A small tool holder hangs on its lathe post by a nut on an upright M3 × 0.5 stud. Please design the part of that nut that lands on the post.

Take the stud's axis as datum. The post's flat, hard top begins 2.3 mm from it, with a 0.3 mm edge break. A hand can push the holder down with 50 N, all of it through this contact. The landing face must stay square to the thread, because it sets the tool's height.

Above sits an aluminium finger knob with a 7 mm foot. The part has to be fixed in the foot's 4.8 mm recess, which is 3.4 mm deep; a nylon ring fills the deepest 0.8 mm and must not be touched. The knob's bore ends 11 mm above its foot, while the stud stands 12 mm above the holder's top, the lowest place this part reaches. We make 500 a year.

The landing face needs reach and hardness. A 7 mm disc matches the knob's foot, and its lower chamfer takes only 0.1 mm of the face. The flat therefore reaches 3.4 mm from the axis and bears on 0.8 mm of the post past the edge break. That is 2.4 mm², or 21 MPa at 50 N. Hardened 42CrMo4 keeps the face from wearing and the height from drifting.

The disc is 1.6 mm thick, so the stud's end stays 0.6 mm short of the bottom of the knob's bore. A 4.9 mm hub, knurled, presses into the 4.8 mm recess. At 2.2 mm long it stays 0.4 mm clear of the ring. Tapping right through disc and hub gives 3.8 mm of thread.

It is turned from bar, with landing face and thread cut in one chucking to keep them square.

The model, in CadQuery:

```python
"""Stop collar."""

import cadquery as cq

THREAD = 3
THREAD_MOUTH = 3.2  # mouth of the tapped holes
COLLAR_D, COLLAR_HEIGHT, COLLAR_CHAMFER = 7, 1.6, 0.25
STOP_CHAMFER = 0.1  # the lower chamfer is only so wide, and the stop face bears on 0.8 of the post past its edge break
HUB_D, HUB_HEIGHT, HUB_CHAMFER = 4.9, 2.2, 0.2  # knurled and pressed into the knob's foot
COLLAR_LENGTH = COLLAR_HEIGHT + HUB_HEIGHT

mouth_depth = (THREAD_MOUTH - THREAD) / 2  # 90 degree countersink

result = (
    cq.Workplane("XZ")
    .polyline(
        [
            # stop face and collar
            (THREAD_MOUTH / 2, 0),
            (COLLAR_D / 2 - STOP_CHAMFER, 0),
            (COLLAR_D / 2, COLLAR_CHAMFER),
            (COLLAR_D / 2, COLLAR_HEIGHT - COLLAR_CHAMFER),
            (COLLAR_D / 2 - COLLAR_CHAMFER, COLLAR_HEIGHT),
            # hub
            (HUB_D / 2, COLLAR_HEIGHT),
            (HUB_D / 2, COLLAR_LENGTH - HUB_CHAMFER),
            (HUB_D / 2 - HUB_CHAMFER, COLLAR_LENGTH),
            # tapped through
            (THREAD_MOUTH / 2, COLLAR_LENGTH),
            (THREAD / 2, COLLAR_LENGTH - mouth_depth),
            (THREAD / 2, mouth_depth),
        ]
    )
    .close()
    .revolve(360, (0, 0, 0), (0, 1, 0))
)
```
